- The last turning piece of a small robot arm; tools are bolted to it and changed by the user.
- Datum: tool face, on the axis.
- Tool side, ISO 9409-1-31.5-4-M5: 40 mm boss, 20 mm recess, four M5 threads and a 5 mm pin hole on a 31.5 mm circle.
- Drive side: a reducer output of 28 mm diameter, whose face lies 12.5 mm behind the datum. It has four M3 threads on a 13.5 mm circle, and a 3 mm hole for an angle pin midway between two of them.
- The output stands 2 mm proud of a fixed housing, 52 mm across.
- Screws must be reached from the tool side.
- Peak loads: 8.3 N m twist, 28 N m tilt.
- 1,500 a year.

Users will screw tools on and off, and the M5 threads have only 1.75 mm of wall to the boss's edge. That decides for steel. I turn the flange from C45 bar, drill, ream and tap it, and blacken it.

The 20 mm recess goes 9 mm deep, further than a tool's spigot needs. At its floor remains a 3.5 mm web, and the four M3 screws to the drive sit there, out of the tool's way.

Those screws are close to the axis, so I check them. Steel on steel, class 12.9 takes 2 N m, or about 3.3 kN each: 4 x 3,330 x 0.15 x 0.00675 = 13.5 N m by friction, against 8.3. Tilt would open the joint at about 13,300 x 0.014 / 4 = 47 N m, against 28.

On the drive side a rim, 28.03 mm inside and 1.5 mm deep, centres the flange on the output and stays 0.5 mm off the fixed housing.  The angle pin's hole is reamed to 2.98 mm, so the pin is pressed in here and only slides in the drive. It must be a diamond pin, set so that its 2.94 mm head bears along the screw circle and is free toward the axis: a round one would be tight in the drive's 3 mm hole, and would fight the rim over the centre.

The part in CadQuery (millimetres):

```python
"""Tool flange."""

import math
import cadquery as cq

FLANGE_REACH = 70
DRILL_POINT = 140
PITCH = {5: 0.8}
TAP_DRILL = {5: 4.2}
CLEAR = {3: 3.4}
SMALL_DOWEL = (3, 8)
DOWEL_PRESS = 0.02

# J6 reducer's output: diameter, height of its face, bolt circle, screws
OUT, RISE, OUT_PCD, OUT_COUNT = 28, 11, 13.5, 4
PILOT_PLAY = 0.03
J6_SEAT_Z = 46.5
FLANGE_BOSS, FLANGE_RECESS, FLANGE_PCD, FLANGE_PIN, FLANGE_BOSS_HIGH = 40, 20, 31.5, 5, 7
FLANGE_COLLAR, FLANGE_WEB = 52, 3.5
FLANGE_THICK = FLANGE_REACH - J6_SEAT_Z - RISE
PILOT_DEEP = 1.5
CHAMFER = 0.4


def cutter(d, depth, core_d, deep):
    """The metal that one blind tapped or reamed hole takes, with its mouth at the origin."""
    r, core = d / 2, core_d / 2
    point = core / math.tan(math.radians(DRILL_POINT / 2))
    return (
        cq.Workplane("XZ")
        .polyline([(0, 0), (r, 0), (r, -depth), (core, -depth), (core, -deep), (0, -deep - point)])
        .close()
        .revolve(360, (0, 0, 0), (0, 1, 0))
    )


bottom = -FLANGE_THICK - PILOT_DEEP
floor = FLANGE_WEB - FLANGE_THICK

# collar, boss, recess and the seat on the reducer's output
collar = (
    cq.Workplane("XY", origin=(0, 0, bottom))
    .circle(FLANGE_COLLAR / 2)
    .extrude(-FLANGE_BOSS_HIGH - bottom)
    .faces(">Z").edges().chamfer(CHAMFER)
)
boss = cq.Workplane("XY").circle(FLANGE_BOSS / 2).extrude(-FLANGE_BOSS_HIGH)
recess = cq.Workplane("XY").circle(FLANGE_RECESS / 2).extrude(floor)
seat = cq.Workplane("XY", origin=(0, 0, bottom)).circle((OUT + PILOT_PLAY) / 2).extrude(PILOT_DEEP)
piece = (
    collar.union(boss).cut(recess).cut(seat)
    .faces("<Z or >Z").edges().chamfer(CHAMFER)
)

# tool threads
thread = cutter(5, 8, TAP_DRILL[5], 8 + 3 * PITCH[5]).val()
threads = (
    cq.Workplane("XY")
    .polarArray(FLANGE_PCD / 2, 45, 360, 4)
    .eachpoint(lambda place: thread.moved(place))
)
piece = piece.cut(threads)

# pin hole
pin_hole = cutter(FLANGE_PIN, 7, FLANGE_PIN - 0.2, 7 + 1)
piece = piece.cut(pin_hole.translate((FLANGE_PCD / 2, 0, 0)))

# screw holes
screw_holes = (
    cq.Workplane("XY", origin=(0, 0, floor))
    .polarArray(OUT_PCD / 2, 0, 360, OUT_COUNT)
    .circle(CLEAR[3] / 2)
    .extrude(-FLANGE_WEB - 0.5)
)
piece = piece.cut(screw_holes)

# dowel hole, midway between two screws
dowel_hole = (
    cq.Workplane("XY", origin=(0, 0, floor))
    .polarArray(OUT_PCD / 2, 180 + 180 / OUT_COUNT, 360, 1)
    .circle((SMALL_DOWEL[0] - DOWEL_PRESS) / 2)
    .extrude(-FLANGE_WEB - 0.5)
)
piece = piece.cut(dowel_hole)

result = piece
```
